Twelve coils of 0.18 mm enamelled wire, at 200 V, are needle-wound on a steel core, and something must keep their turns off the core's front end. Measured from that end face and the core's axis, the teeth are 2.8 mm wide and the slots lie between flats at 12.1 and 16.7 mm, with mouths 1.2 mm wide and one slot centred at 0°. Film liners 0.2 mm thick stand 1.5 mm out of the slots and must not slide further. Four 1.2 mm holes at radius 18.2, at 30°, 60°, 210° and 240°, can locate the piece. The 23 mm bore and the slot mouths must stay open. An earthed flange lies 4 mm ahead inside radius 12.5 and 5.1 mm ahead outside it, and its two feet begin at radius 17.75, within 25° of 135° and 315°; resin later fills what is left. Expect about 120 °C in service and 100,000 pieces a year.

One ring covers all twelve teeth, so a single pressing replaces twelve small caps. It is injection-moulded in flame-retardant PBT with 30 % glass, which stands the heat and the pull of the wire.

Over each tooth lies a saddle 1.6 mm high with its edges rounded to 0.5 mm, so the thin wire isn't bent over a corner. The slots continue through the saddle's height and take in the liners' 1.5 mm. Above them the walls overhang by the liner's thickness and stop it.

An inner wall 3.1 mm high keeps the turns out of the bore, and an outer wall 3.6 mm high holds them on the tooth. That leaves 0.9 mm of resin between the inner wall and the flange, and 1.5 mm at the outer wall. The outside radius of 17.55 mm clears the feet by 0.2 mm. Only the pegs' lugs reach further, to 19.4 mm, and they stand well to the side of the feet. Four pegs, 1.5 mm long and 0.05 mm oversize, press into the core's holes and hold the ring while it is wound.

The model, in FreeCAD:

```python
"""Tooth insulator."""

import FreeCAD as App
import Part
from FreeCAD import Vector
from math import cos, radians, sin, tan

LEAD_IN = 0.3
KNURL_BITE = 0.05
TEETH = 12
TOOTH_PITCH = 360 / TEETH
TOOTH_ANGLES = [TOOTH_PITCH * (k + 0.5) for k in range(TEETH)]
SLOT_ANGLES = [TOOTH_PITCH * k for k in range(TEETH)]
BORE_D = 23
TOOTH_W, TIP_BACK, SLOT_FLOOR, SLOT_MOUTH, SLOT_R = 2.8, 12.1, 16.7, 1.2, 0.4  # tip and floor are square to the slot's middle
PEG_D, PEG_H, PEG_R, PEG_ANGLES, PEG_LUG_R = 1.2, 1.5, 18.2, (30, 60, 210, 240), 1.2
LINER_T = 0.2
SADDLE_T, INSULATOR_R = 1.6, 17.55
COIL_OUT, COIL_END_H = SLOT_FLOOR - LINER_T, (3.1, 3.6)  # the end turns rise outward
EDGE_R = 0.5


def polar(r, angle):
    return Vector(r * cos(radians(angle)), r * sin(radians(angle)), 0)


def prism(points, height):
    return Part.Face(Part.makePolygon(points + points[:1])).extrude(Vector(0, 0, height))


def around(shape, angles):
    return [shape.rotated(Vector(0, 0, 0), Vector(0, 0, 1), a) for a in angles]


def slot_room(height):
    """One slot without its mouth, between the teeth on either side of the X axis."""
    half = radians(TOOTH_PITCH / 2)
    side = [(x, x * tan(half) - TOOTH_W / 2 / cos(half)) for x in (TIP_BACK, SLOT_FLOOR)]
    points = [Vector(x, -y, 0) for x, y in side] + [Vector(x, y, 0) for x, y in reversed(side)]
    slot = prism(points, height)
    return slot.makeFillet(SLOT_R, [e for e in slot.Edges if abs(e.CenterOfMass.z - height / 2) < 0.01])


def slot_mouth(height):
    return Part.makeBox(2, SLOT_MOUTH, height, Vector(TIP_BACK + LINER_T - 2, -SLOT_MOUTH / 2, 0))


def crossing(depth):
    """Where a wire that lies at this depth of the slot crosses the tooth's end."""
    half = radians(TOOTH_PITCH / 2)
    return depth / cos(half) - (TOOTH_W / 2 + LINER_T) * tan(half)


def coil_wall(depth, height):
    """The line that such wires follow all round."""
    half = radians(TOOTH_PITCH / 2)
    over_slots = prism([polar(depth / cos(half), a) for a in TOOTH_ANGLES], height)
    over_teeth = prism([polar(crossing(depth) / cos(half), a) for a in SLOT_ANGLES], height)
    return over_slots.common(over_teeth)


def insulator_rim():
    """The outer wall and the pegs' lugs."""
    rim = Part.makeCylinder(INSULATOR_R, COIL_END_H[1])
    lugs = [Part.makeCylinder(PEG_LUG_R, SADDLE_T, polar(PEG_R, a)) for a in PEG_ANGLES]
    return rim.multiFuse(lugs).cut(coil_wall(COIL_OUT, 2 * COIL_END_H[1]))


# each saddle starts inside the inner wall
saddle = Part.makeBox(SLOT_FLOOR + LINER_T - TIP_BACK, TOOTH_W, SADDLE_T, Vector(TIP_BACK, -TOOTH_W / 2, 0))
saddle = saddle.makeFillet(EDGE_R, [e for e in saddle.Edges
                                    if e.CenterOfMass.z > SADDLE_T - 0.01
                                    and abs(e.CenterOfMass.y) > TOOTH_W / 2 - 0.01])

insulator = insulator_rim().multiFuse([
    coil_wall(TIP_BACK + LINER_T, COIL_END_H[0]),
    Part.makeCylinder(INSULATOR_R, SADDLE_T - EDGE_R),
] + around(saddle, TOOTH_ANGLES)).removeSplitter()

insulator = insulator.cut(around(slot_room(SADDLE_T), SLOT_ANGLES))
insulator = insulator.cut(around(slot_mouth(COIL_END_H[0]), SLOT_ANGLES))
insulator = insulator.cut(Part.makeCylinder(BORE_D / 2, COIL_END_H[1] + 2, Vector(0, 0, -1)))

peg = Part.makeCylinder((PEG_D + KNURL_BITE) / 2, PEG_H, Vector(0, 0, -PEG_H))
peg = peg.makeChamfer(LEAD_IN, [e for e in peg.Edges if e.CenterOfMass.z < -PEG_H + 0.01])
insulator = insulator.multiFuse([peg.translated(polar(PEG_R, a)) for a in PEG_ANGLES])

result = insulator.removeSplitter()
Part.show(result)
```
